- Supports the free end of a spray pipe in an etching chamber, and lets that end slide out for cleaning.
- Datum: the chamber wall's inner face, on the pipe's axis.
- The pipe ends in a closed round cap, 31 mm across, which stops 4 mm short of the wall.
- For removal the pipe can move only 16.5 mm away from the wall before it is lifted. By then it must be free.
- A strip on the wall has its upper edge 25 mm below the axis.
- The wall is rigid PVC, 10 mm thick, and must not be pierced.
- Load: about 3 N, from the pipe's weight and the jets.
- Ferric chloride spray at 40 °C; crystals form as it dries.
- One per machine, 60 a year.

The cap needs a socket that holds it sideways and lets go endways. A ring does that. It is turned from PVC rod, so that it can be welded to the wall without piercing it.

The bore is 31.4 mm. Its 0.4 mm of play lets the cap slide by hand while the gap is clean, and both mouths are chamfered by 1 mm, the outer one to lead it in.

The ring reaches 12 mm from the wall, so it holds the last 8 mm of the cap. A pull of 16.5 mm frees it with 8.5 mm to spare. A load of 3 N asks for no longer seat.

At the wall a flange, 42 mm across and 6 mm thick, gives the weld a wide foot and stays 4 mm clear of the strip below. Beyond it the ring narrows to 37 mm.

A ring without a slot does not drain. The wall closes its far end, and the chamfer there holds a puddle 1 mm deep below the bore. Etchant that creeps in past the cap dries to crystals, which can lock the cap in a gap of only 0.2 mm a side. So a slot 6 mm wide is milled through the ring's underside, along its full 12 mm. The ring is welded on with the slot straight down, and the weld stops at each side of it. The cap rests on the slot's two edges, less than 0.01 mm lower than in a full bore. A film can still dry in the gap, so the ring is rinsed with water before the pipe is drawn out.

The part in CadQuery (millimetres):

```python
"""Header seat. With its union undone, the header draws out of this ring for cleaning."""

import cadquery as cq

LEAD = 1
SLIP = 0.4
HEADER_CAP_D = 31
SEAT_FLANGE, SEAT_COLLAR = (42, 6), (37, 12)  # of the header's seat: diameter, length
SEAT_DRAIN = 6  # width of the slot through its underside; x points up

seat = (
    cq.Workplane("XY")
    .circle(SEAT_FLANGE[0] / 2)
    .extrude(SEAT_FLANGE[1])
    .edges("%CIRCLE")
    .chamfer(LEAD)
    .faces(">Z")
    .workplane()
    .circle(SEAT_COLLAR[0] / 2)
    .extrude(SEAT_COLLAR[1] - SEAT_FLANGE[1])
    .faces(">Z")
    .edges()
    .chamfer(LEAD)
    .faces(">Z")
    .workplane()
    .hole(HEADER_CAP_D + SLIP)
    .edges(cq.selectors.RadiusNthSelector(0))  # both rims of the bore
    .chamfer(LEAD)
    .cut(cq.Workplane("XY").center(-SEAT_FLANGE[0] / 2, 0).rect(SEAT_FLANGE[0], SEAT_DRAIN).extrude(SEAT_COLLAR[1]))
)

result = seat
```
